Mains-voltage solder joints on a circuit board end 2.1 mm above an earthed steel floor. Something thin must insulate them, and the live parts beside the steel walls.

Origin: case's lower front left corner (x right, y rear, z up, mm).

- Floor surface z 0.8; right wall x 67.2; left lip x 1.6.
- Board x 3–65, y 1–155, underside z 4; tall parts reach z 38.
- Mains-live joints and bare parts all lie behind y 50; the board ahead of that is low-voltage.
- Standoffs, 4.2 across: x/y 8.5/6, 55.5/6, 61/138.6.
- Spacers, 5 across: 8.5/78, 60/78, 8.3/133.6.
- A thermal pad touches the floor at x 27–62.5, y 12–34.5, and x 39–49.5, y 4–12.
- Left wall: a moving latch from y 115 rearward, above z 16.
- Right wall: steel tabs at y 56–66 above z 35, and y 143–150 above z 37.
- Fan begins at y 156.
- Flame-retardant; 300,000 a year.

A single tray of 0.4 mm flame-retardant polycarbonate film covers floor and both walls without a seam at the lower corners. It is cut on a steel-rule die, and its two walls are folded up hot over a form at 0.6 inner radius.

The floor runs from y 0.5 to 155.2. Holes and the pad's window have 0.3 mm play. The two front standoffs get notches open to the edge; the web between a notch and the pad's window stays 3.3 mm, enough for a clean cut.

The walls begin at y 26 and rise to z 38.5 beside the tall parts. On the left the film drops to z 14 behind y 113, below the moving latch. On the right it drops to z 33 ahead of y 68 and behind y 140, so both steel tabs clear it.

CAD program (CadQuery, mm):

```python
"""Liner."""

import cadquery as cq

W = 68
T = 0.8  # sheet
BOARD_SCREWS = ((8.5, 6), (55.5, 6), (61, 138.6))
SPACERS, SPACER_D = ((8.5, 78), (60, 78), (8.3, 133.6)), 5  # soldered under the board and screwed from below
STANDOFF_D = 4.2
LINER_T, LINER_R, LINER_Y, LINER_LOW, LINER_HIGH = 0.4, 0.6, (0.5, 26, 155.2), (14, 33), 38.5  # insulating film
LINER_PLAY = 0.3
LINER_STEPS = (68, 113, 140)
GAP_PAD_X = (27, 39, 49.5, 62.5)
GAP_PAD_Y = (4, 12, 34.5)


def outline(*corners):
    """A sketch of the closed polygon through its corners."""
    return cq.Sketch().polygon([*corners, corners[0]])


def gap_pad_face(grown=0):
    """The thermal pad's outline, grown on all sides by the play."""
    (x0, x1, x2, x3), (y0, y1, y2), g, r = GAP_PAD_X, GAP_PAD_Y, grown, 1.5
    return outline((x1 - g, y0 - g), (x2 + g, y0 - g), (x2 + g, y1 - g), (x3 + g, y1 - g),
                   (x3 + g, y2 + g), (x0 - g, y2 + g), (x0 - g, y1 - g), (x1 - g, y1 - g)).vertices().fillet(r)


b, (front, start, end), high = LINER_T + LINER_R, LINER_Y, LINER_HIGH
left, right, z, hole = 2 * T + b, W - T - b, T + b, STANDOFF_D + 2 * LINER_PLAY

# the standoffs pass a hole and two notches
notches = (
    cq.Workplane("XY", origin=(0, 0, T))
    .pushPoints([(x, front) for x, _ in BOARD_SCREWS[:2]])
    .rect(hole, 2 * (BOARD_SCREWS[0][1] - front) + hole)
    .extrude(LINER_T)
    .edges("|Z")
    .fillet(2)
)
gap_pad = cq.Workplane("XY", origin=(0, 0, T)).placeSketch(gap_pad_face(LINER_PLAY)).extrude(LINER_T)
floor = (
    cq.Workplane("XY", origin=(0, 0, T))
    .placeSketch(outline((left, front), (right, front), (right, end), (left, end)).vertices("<Y").fillet(1))
    .extrude(LINER_T)
    .pushPoints([BOARD_SCREWS[2]])
    .circle(hole / 2)
    .cutThruAll()
    .pushPoints(SPACERS)
    .circle(SPACER_D / 2 + LINER_PLAY)
    .cutThruAll()
    .cut(notches)
    .cut(gap_pad)
)

left_bend = (
    cq.Workplane("YZ", origin=(left, start, z))
    .moveTo(0, -b)
    .rect(end - start, LINER_T, centered=False)
    .revolve(90, (0, 0), (1, 0))
)
right_bend = (
    cq.Workplane("YZ", origin=(right, start, z))
    .moveTo(0, -b)
    .rect(end - start, LINER_T, centered=False)
    .revolve(90, (1, 0), (0, 0))
)

# low beside the latch
left_wall = (
    cq.Workplane("YZ", origin=(2 * T, 0, 0))
    .placeSketch(
        outline((start, z), (end, z), (end, LINER_LOW[0]), (LINER_STEPS[1], LINER_LOW[0]),
                (LINER_STEPS[1], high), (start, high)).vertices("not <Y").fillet(2)
    )
    .extrude(LINER_T)
)
# low under the two tabs
right_wall = (
    cq.Workplane("YZ", origin=(W - T - LINER_T, 0, 0))
    .placeSketch(
        outline((start, z), (end, z), (end, LINER_LOW[1]), (LINER_STEPS[2], LINER_LOW[1]), (LINER_STEPS[2], high),
                (LINER_STEPS[0], high), (LINER_STEPS[0], LINER_LOW[1]), (start, LINER_LOW[1]))
        .vertices("not <Y").fillet(2)
    )
    .extrude(LINER_T)
)

result = floor.union(left_bend).union(right_bend).union(left_wall).union(right_wall)
```
